Job: the level member at top and bottom of a sauna's glass front, one piece for both places, 600 a year.

Two posts stand 1000 mm apart, 56 mm deep. Each has a mortise 62 mm long, 18.2 mm wide and 31 mm deep with 5 mm corner radii, centred 47.5 mm from the post's end and 28 mm behind its front. Next to each post a fixed 8 mm pane shows for 230 mm. It stands in a rubber channel 12 x 12 mm, also centred 28 mm behind the front, whose mouth is 95 mm from the post's end. Between the panes a glass door swings with its edge 100 mm from the post's end, and air must enter below it.

A strip glued to the back covers the ends of the floor boards, so the back has to be flush with the posts. The right pane also carries the door: with someone hanging on the handle, the lower rail gets about 620 N there. Hot and damp inside.

Cedar suits a warm, visible frame, and the section is generous for the load. With 620 N at the pane's inner edge, 230 mm from a post, the moment is about 110 N·m, which gives under 2 MPa even where the groove is cut.

The rail is 95 mm high, level with the channel's mouth, and that leaves a 5 mm air gap under the door. It is 54 mm thick. Its back is flush with the posts for the strip, and its front stands 2 mm behind theirs, so small differences in thickness don't show.

Each end has a tenon 52 x 18 x 30 mm. Square corners fit because the rounded mortise has 52 mm of straight side.

The glazing groove is routed from each end only, 12 x 12 mm and 234 mm long. The last 4 mm takes the cutter's corner radius, so the channel gets its full 230 mm. Under the door the edge stays whole and holds no water.

The part in FreeCAD (millimetres):

```python
"""Front rail. y points to the glass and z to the front.
The origin is midway between the posts, 47.5 mm from their ends and 28 mm behind their front."""

import FreeCAD as App
import Part
from FreeCAD import Vector

WIDTH = 1200
POST_W, POST_D, FRONT_RAIL = 100, 56, 95
EASE, ROUTED_R = 3, 4  # edges that a hand meets, here 1 mm less; corners at the grooves' inner ends
DOOR_W = 530
DOOR_GAP = 5
OPENING_W = WIDTH - 2 * POST_W
PANE_X = DOOR_W / 2 + DOOR_GAP
RAIL_D = 54
CHANNEL = 12
TENON = (30, 52, 18)

batten = Part.makeBox(
    OPENING_W, FRONT_RAIL, RAIL_D, Vector(-OPENING_W / 2, -FRONT_RAIL / 2, -POST_D / 2)
)
batten = batten.makeFillet(
    EASE - 1, [e for e in batten.Edges if abs(e.tangentAt(e.FirstParameter).x) > 0.9]
)
tenons = Part.makeBox(
    OPENING_W + 2 * TENON[0],
    TENON[1],
    TENON[2],
    Vector(-OPENING_W / 2 - TENON[0], -TENON[1] / 2, -TENON[2] / 2),
)

groove = OPENING_W / 2 - PANE_X + ROUTED_R
mortises = []
for s in (-1, 1):
    mortise = Part.makeBox(
        2 * groove,
        CHANNEL,
        CHANNEL,
        Vector(s * OPENING_W / 2 - groove, FRONT_RAIL / 2 - CHANNEL, -CHANNEL / 2),
    )
    edges = [e for e in mortise.Edges if abs(e.tangentAt(e.FirstParameter).y) > 0.9]
    mortises.append(mortise.makeFillet(ROUTED_R, edges))

result = batten.fuse(tenons).cut(mortises).removeSplitter()
Part.show(result)
```
